- Holds a data cord's eight wires and contacts in a jack, and locks there. Datum: body front x = 0, underside z = 0; mm.
- Jack: opening 11.9 x 6.8. Its catches bear at x = 5.89 on shoulders 6.1 wide reaching z = −2.77, and end at z = −1.5. The release lever between them is 3.25 wide. Room ahead: 6.1 wide, 2.34 long.
- Contacts: eight at 1.02 pitch, 0.4 thick, centred at x = 2.5. Heads 3.5 long rest at z = 5.5; shanks 1.32 long pierce wires at z = 2.35 and 2.85 alternately. Barbs on the shanks, 1.8 across, bite into the housing at z = 4.35.
- Cable: jacket 5.54, wires 0.95; jacket ends 13 behind the wire ends at most.
- A soft sleeve is moulded on behind x = 15.5. No melt may reach the contacts.
- Loads: 89 N cable pull, 50 N on the catches, 750 insertions.
- V-0; wire colours visible.
- 400,000 a year. Walls under 1 mm fill poorly.

Clear V-0 polycarbonate shows the wires and can bend as a latch, so one injection moulding does both jobs.

The shoulders must rise past z = −1.5, which turns the latch about 15 degrees over some 4 mm. A 1 mm leaf would strain 3.3 %; a plain 0.6 mm leaf gives 2.0 %. One cross rib helps this thin leaf to fill, but the rib itself hardly bends. That leaves about 3 mm to flex, and the strain is 0.6 x 0.262 / (2 x 3) = 2.6 %. As drawn, the latch is thus over the 2.4 % or so usually allowed for polycarbonate that bends repeatedly. Leave the rib out of the first tool, which brings back 2.0 %, and try whether the leaf fills. If it does not, cut the steel back for a plain 0.7 mm leaf, which fills more easily and strains 0.7 x 0.262 / (2 x 4) = 2.3 %; the rib would bring back 2.6 %. The shoulder faces are raked 0.3 mm so that they swing clear of the catches.

Eight 1.05 mm blind channels guide the wires. The slits are 0.39 mm wide and grip the 0.4 mm contacts.

The jacket enters a throat 5.3 mm across at x = 14, which squeezes it against melt. The wire guide is wider than the throat, so a port in each side lets a mould pin shut it.

A roof bar on a 0.5 x 5 mm web is moulded raised, then pressed about 1.9 mm into the jacket. At 89 N the web, which the bore thins, carries 39 MPa. The latch needs tests.

The part in FreeCAD (millimetres):

```python
"""Plug housing."""

import math
import FreeCAD as App
import Part
from FreeCAD import Vector

PLUG_W, PLUG_H, PLUG_L = 11.68, 6.6, 21.43
PITCH = 1.02
SLOT_W = 0.52
NOSE_W, NOSE_L, NOSE_TOP, NOSE_DROP = 6.1, 2.3, 1.9, 1.4
SHOULDER_X, SHOULDER_DROP, LEVER_W = 5.89, 2.77, 3.25
NOSE_BEVEL, DRAFT = 1.1, 0.6
BASE_W = PLUG_W + PLUG_H * math.tan(math.radians(DRAFT))  # the draft lies evenly about the nominal width
LATCH_ROOT, ROOT_BLEND, LEAF_T, LEAF_END_T = -1.25, 0.65, 0.6, 0.54
RAMP_X, RAKE, LATCH_TIP, LEVER_SLOPE, LATCH_T = 0.6, 0.3, 12.5, 17, 1.05
RIB_X, HEEL_X, RIB_BLEND = 0.85, 3.3, 0.6  # a rib halfway along the thin leaf lets it fill
STOP_DROP = SHOULDER_DROP - NOSE_DROP  # pressed against the body, the shoulders lie level with the nose
COLLAR_X, COLLAR_H, BOOT_X = 13.51, 7.9, 15.5
NECK_W, NECK_H = 10.6, 7.9
AXIS_Z = NECK_H / 2
SLOT_L, SLOT_FLOOR, RIB_TOP, LEAD_IN, SLIT_L, SLIT_W = 4.4, 5.5, 6.4, 0.5, 1.4, 0.39
CHANNEL_D, CHANNEL_END, LOW_Z, HIGH_Z, FLARE = 1.05, 1, 2.35, 2.85, 13
ROW_Z = (LOW_Z + HIGH_Z) / 2
GUIDE_X, GUIDE_W, GUIDE_H, FAN_X = 5, 8.35, 1.7, 8  # too low for one wire to pass over another
JACKET_X, THROAT_D, FUNNEL_W, FUNNEL_H = 14, 5.3, 5.2, 4  # the throat squeezes the jacket
BAY_W, ROOF_Z, MOUTH_L = 7.8, 6.5, 0.6
PORT_X, PORT_L, PORT_DRAFT = 14.3, 3.2, 3
POCKET_X, POCKET_L, POCKET_W, POCKET_DEPTH = 7.6, 4, 9, 1.3
WINDOW_X, WINDOW_L, WINDOW_W = 16.2, 3.2, 6
CLAMP_W, CLAMP_L, CLAMP_H, WEB_L, WEB_T, CLAMP_SWING = 5, 1.8, 2.7, 1, 0.5, 53
BLADE_X = 2.5
BARB = 0.2
BARB_L = 0.7
BARB_Z = 4.35
PINS = [((i - 3.5) * PITCH, HIGH_Z if i % 2 else LOW_Z) for i in range(8)]  # y and z of each wire, staggered


def across(outline, x, z=0):
    """The outline set across the plug at x, with its origin at height z."""
    outline.Placement = App.Placement(Vector(x, 0, z), App.Rotation(Vector(1, 1, 1), 120))
    return outline


def rounded(width, height, radius):
    """A rectangle with rounded corners."""
    x, y = width / 2 - radius, height / 2 - radius
    arcs = [
        Part.makeCircle(radius, Vector(cx, cy, 0), Vector(0, 0, 1), 90 * i, 90 * i + 90)
        for i, (cx, cy) in enumerate([(x, y), (-x, y), (-x, -y), (x, -y)])
    ]
    edges = []
    for i, arc in enumerate(arcs):
        edges += [Part.makeLine(arcs[i - 1].Vertexes[-1].Point, arc.Vertexes[0].Point), arc]
    return Part.Wire(edges)


def bar(outline, width, y=0):
    """An outline in x and z, extruded evenly about y."""
    return Part.Face(outline).extrude(Vector(0, -width, 0)).translated(Vector(0, y + width / 2, 0))


def polygon(points):
    """A closed outline through these points in x and z."""
    corners = [Vector(x, 0, z) for x, z in points]
    return Part.makePolygon(corners + corners[:1])


def cone(x, y, z, radius, length, draft):
    """A round core that widens from x towards the rear."""
    end = radius + length * math.tan(math.radians(draft))
    return Part.makeCone(radius, end, length, Vector(x, y, z), Vector(1, 0, 0))


def flat_core(x, z, width, height, radius):
    """A core with rounded corners that widens by the draft from x to the rear end."""
    growth = (PLUG_L - x) * math.tan(math.radians(DRAFT))
    front = rounded(width, height, radius)
    rear = rounded(width + 2 * growth, height + 2 * growth, radius + growth)
    return Part.makeLoft([across(front, x, z), across(rear, PLUG_L, z)], True)


def jacket_bore():
    """A round cone whose narrow end, the throat, seals on the jacket."""
    return cone(JACKET_X, 0, AXIS_Z, THROAT_D / 2, PLUG_L - JACKET_X, DRAFT)


def wire_guide():
    """A flat slot from the rear, in which the wires pass side by side."""
    guide = flat_core(GUIDE_X, ROW_Z, GUIDE_W, GUIDE_H, CHANNEL_D / 2)
    # a flared mouth leads each wire from the flat row into its own channel
    mouths = cone(GUIDE_X, *PINS[0], CHANNEL_D / 2, PLUG_L - GUIDE_X, FLARE)
    for y, z in PINS[1:]:
        mouths = mouths.fuse(cone(GUIDE_X, y, z, CHANNEL_D / 2, PLUG_L - GUIDE_X, FLARE))
    return guide.common(mouths)


def cable_room():
    """The room in the housing, from the rear: bay under the clamp, throat, funnel, wire guide, eight blind channels."""
    # the bay narrows into the throat at 45 degrees
    floor = ROW_Z - GUIDE_H / 2
    bay = flat_core(BOOT_X, (floor + ROOF_Z) / 2, BAY_W, ROOF_Z - floor, 0.8)
    bay = bay.common(cone(WINDOW_X - BAY_W / 4, 0, AXIS_Z, THROAT_D / 4, PLUG_L, 45))
    mouth = cone(PLUG_L - MOUTH_L, 0, AXIS_Z, THROAT_D / 2, MOUTH_L, 40)
    funnel = Part.makeLoft(
        [
            across(rounded(FUNNEL_W, GUIDE_H, 0.8), FAN_X, ROW_Z),
            across(rounded(FUNNEL_W, FUNNEL_H, 1.95), JACKET_X, AXIS_Z),
        ],
        True,
    )
    room = bay.fuse(mouth).fuse(jacket_bore()).fuse(wire_guide()).fuse(funnel)
    # the channels open into each other by a narrow slot, so that one corrugated core forms them
    room = room.fuse(
        Part.makeBox(FAN_X - CHANNEL_END, 7 * PITCH, HIGH_Z - LOW_Z, Vector(CHANNEL_END, -3.5 * PITCH, LOW_Z))
    )
    for y, z in PINS:
        room = room.fuse(cone(CHANNEL_END, y, z, CHANNEL_D / 2, FAN_X - CHANNEL_END - 1, DRAFT))
    return room


def side_port():
    """An opening through the side wall into the wire guide. A pin of the boot's mould goes in at its front end,
    shuts the guide off beside the throat, and keeps the melt from the wires; the boot keys into the rest."""
    inside = GUIDE_W / 2 - CHANNEL_D / 2
    depth = BASE_W / 2 - inside
    growth = 2 * depth * math.tan(math.radians(PORT_DRAFT))
    ends = []
    for y, extra in ((inside, 0), (inside + depth, growth)):
        x, z = (PORT_L + extra) / 2, (GUIDE_H + 0.3 + extra) / 2
        end = polygon([(-x, -z), (x, -z), (x, z), (-x, z)])
        ends.append(end.translated(Vector(PORT_X + PORT_L / 2, y, ROW_Z)))
    return Part.makeLoft(ends, True)


def leaf(x, depth=0):
    """The point that lies this deep under the latch's outer face, which runs level from the nose and curves out to the shoulders."""
    run, rise = SHOULDER_X - RAKE - RAMP_X, SHOULDER_DROP - NOSE_DROP
    radius = (run**2 + rise**2) / (2 * rise)
    angle = math.asin(max(x - RAMP_X, 0) / radius)
    return Vector(x + depth * math.sin(angle), 0, (radius + depth) * math.cos(angle) - radius - NOSE_DROP)


def latch():
    """Nose, spring leaf, shoulders raked so that they swing clear of the jack's catch, and lever."""
    corner, stop = Vector(SHOULDER_X - RAKE, 0, -SHOULDER_DROP), Vector(SHOULDER_X, 0, -STOP_DROP)
    gap = NOSE_DROP - LEAF_T
    blend_x, tip_z = LATCH_ROOT + ROOT_BLEND, -STOP_DROP - (LATCH_TIP - SHOULDER_X) * math.tan(math.radians(LEVER_SLOPE))
    root = Part.Ellipse(Vector(LATCH_ROOT, 0, -gap / 2), Vector(blend_x, 0, 0), Vector(blend_x, 0, -gap / 2))
    heel = leaf(HEEL_X, LEAF_END_T)
    outline = [
        Part.makeLine(Vector(CHANNEL_END, 0, 0), Vector(blend_x, 0, 0)),
        Part.ArcOfEllipse(root, -math.pi / 2, math.pi / 2).toShape(),
        Part.makeLine(Vector(blend_x, 0, -gap), leaf(RIB_X, LEAF_T)),
        Part.Arc(leaf(RIB_X, LEAF_T), leaf((RIB_X + HEEL_X) / 2, LEAF_END_T), heel).toShape(),
        *Part.makePolygon([heel, leaf(HEEL_X + 0.1, LATCH_T - 0.02), stop, corner]).Edges,
        Part.Arc(corner, leaf((RAMP_X + corner.x) / 2), leaf(RAMP_X)).toShape(),
        *Part.makePolygon(
            [
                leaf(RAMP_X),
                Vector(-NOSE_L, 0, -NOSE_DROP),
                Vector(-NOSE_L, 0, NOSE_TOP),
                Vector(CHANNEL_END, 0, NOSE_TOP),
                Vector(CHANNEL_END, 0, 0),
            ]
        ).Edges,
    ]
    nose = bar(Part.Wire(outline), NOSE_W)
    for x in (RIB_X, HEEL_X):
        start = leaf(x, LATCH_T / 2 + 0.01) + Vector(0, NOSE_W / 2, 0)
        nose = nose.fuse(Part.makeCylinder(LATCH_T / 2, NOSE_W, start, Vector(0, -1, 0)))
    nose = nose.removeSplitter()
    feet = [leaf(x, LEAF_END_T) for x in (RIB_X - LATCH_T / 2, RIB_X + LATCH_T / 2, HEEL_X - LATCH_T / 2)]
    edges = [min(nose.Edges, key=lambda e: e.CenterOfMass.distanceToPoint(foot)) for foot in feet]
    nose = nose.makeFillet(RIB_BLEND, edges)
    front = [e for e in nose.Edges if e.BoundBox.XMax < -NOSE_L + 0.01 and e.BoundBox.YLength > 1]
    nose = nose.makeFillet(0.4, front)
    lever = bar(
        polygon([(stop.x, stop.z), (corner.x, corner.z), (LATCH_TIP, tip_z - LATCH_T - 0.05), (LATCH_TIP, tip_z)]),
        LEVER_W,
    )
    lever = lever.makeFillet(0.4, [e for e in lever.Edges if e.BoundBox.ZMax < tip_z - LATCH_T])
    return nose.fuse(lever)


def clamp_bar(swing):
    """The jacket clamp on its web, swung down until its heel is under the roof."""
    half, end, turn = WEB_T / 2, WEB_L / 2 + CLAMP_L, math.radians(swing)

    def swung(x, z):
        return Vector(x * math.cos(turn) + z * math.sin(turn), 0, z * math.cos(turn) - x * math.sin(turn))

    top, tip = Vector(0, 0, half), swung(end - 0.05, CLAMP_H - half)
    bend = Part.Arc(top, Vector(half * math.sin(turn / 2), 0, half * math.cos(turn / 2)), swung(0, half))
    rest = Part.makePolygon(
        [
            swung(0, half),
            swung(WEB_L / 2, half),
            tip,
            swung(end, -half),
            Vector(-half * math.tan(turn / 2), 0, -half),
            Vector(-WEB_L / 2, 0, -half),
            Vector(-WEB_L / 2, 0, half),
            top,
        ]
    )
    clamp = bar(Part.Wire([bend.toShape(), *rest.Edges]), CLAMP_W)
    clamp = clamp.makeFillet(0.15, [e for e in clamp.Edges if e.BoundBox.XMin > tip.x - 0.01])
    return clamp.translated(Vector(WINDOW_X + WEB_L / 2, 0, ROOF_Z + half))


def drafted(length, width, radius, height, draft):
    """A block with rounded corners that narrows from z = 0 to this height, up or down."""
    shrink = abs(height) * math.tan(math.radians(draft))
    end = rounded(length - 2 * shrink, width - 2 * shrink, radius - shrink)
    return Part.makeLoft([rounded(length, width, radius), end.translated(Vector(0, 0, height))], True)


def block(start, end, width, height):
    """A drafted block with rounded corners, standing on the plug's underside."""
    return drafted(end - start, width, 0.4, height, DRAFT).translated(Vector((start + end) / 2, 0, 0))


def make_housing():
    # body, collar and neck
    bevel = (
        Part.makeBox(NOSE_BEVEL, BASE_W, NOSE_BEVEL, Vector(-NOSE_BEVEL / 2, -BASE_W / 2, -NOSE_BEVEL / 2))
        .rotated(Vector(0, 0, 0), Vector(0, 1, 0), 45)
        .translated(Vector(0, 0, PLUG_H))
    )
    body = block(0, COLLAR_X + 1, BASE_W, PLUG_H)  # ends inside the collar
    body = body.makeFillet(0.3, [e for e in body.Edges if e.BoundBox.ZMin > PLUG_H - 0.01])
    housing = (
        body.cut(bevel)
        .fuse(block(COLLAR_X, BOOT_X, BASE_W, COLLAR_H))
        .fuse(block(COLLAR_X, PLUG_L, NECK_W, NECK_H))
        .fuse(latch())
        .removeSplitter()
    )
    # window
    window = Part.makeBox(WINDOW_L, WINDOW_W, NECK_H - ROOF_Z, Vector(WINDOW_X, -WINDOW_W / 2, ROOF_Z))
    port = side_port()
    housing = housing.cut(window).cut(cable_room()).cut(port).cut(port.mirror(Vector(0, 0, 0), Vector(0, 1, 0)))
    # slots for the jack's springs, with flared mouths and a ramp in front; under them the slits for the blades
    side = [(SLOT_W / 2, SLOT_FLOOR), (SLOT_W / 2 + 0.02, RIB_TOP - 0.15), (SLOT_W / 2 + 0.15, RIB_TOP)]
    edge = 4 * PITCH + 0.05
    comb = [(-edge, PLUG_H), (-edge, RIB_TOP)]
    for y, _ in PINS:
        comb += [(y - dy, z) for dy, z in reversed(side)] + [(y + dy, z) for dy, z in side]
    comb += [(edge, RIB_TOP), (edge, PLUG_H)]
    outline = Part.makePolygon([Vector(0, y, z) for y, z in comb + comb[:1]])
    housing = housing.cut(Part.Face(outline).extrude(Vector(SLOT_L, 0, 0)))
    for y, z in PINS:
        ramp = bar(polygon([(0, SLOT_FLOOR - LEAD_IN), (LEAD_IN, SLOT_FLOOR), (0, SLOT_FLOOR)]), SLOT_W, y)
        depth = SLOT_FLOOR - z
        shrink = depth * math.tan(math.radians(DRAFT))
        dx, dy = SLIT_L / 2, SLIT_W / 2
        slit = (
            Part.makeWedge(-dx, 0, -dy, shrink - dy, shrink - dx, dx, depth, dy, dy - shrink, dx - shrink)
            .rotated(Vector(0, 0, 0), Vector(1, 0, 0), -90)
            .translated(Vector(BLADE_X, y, SLOT_FLOOR))
        )
        housing = housing.cut(ramp).cut(slit)
    # coring over the wire guide
    pocket = drafted(POCKET_L, POCKET_W, 0.6, -POCKET_DEPTH, 3).translated(Vector(POCKET_X, 0, PLUG_H))
    housing = housing.cut(pocket)
    # the crimp swings the bar down and sinks the barbs into the ends of the slits, where the plastic closes over them
    housing = housing.fuse(clamp_bar(CLAMP_SWING))
    bite = [(SLIT_L / 2 - 0.06, BARB_Z - BARB_L), (SLIT_L / 2 + BARB - 0.05, BARB_Z), (SLIT_L / 2 - 0.06, BARB_Z + 0.08)]
    for y, _ in PINS:
        barbs = bar(polygon([*bite, *[(-x, z) for x, z in reversed(bite)]]), SLIT_W - 0.04, y)
        housing = housing.cut(barbs.translated(Vector(BLADE_X, 0, 0)))
    return housing.removeSplitter()


result = make_housing()
Part.show(result)
```
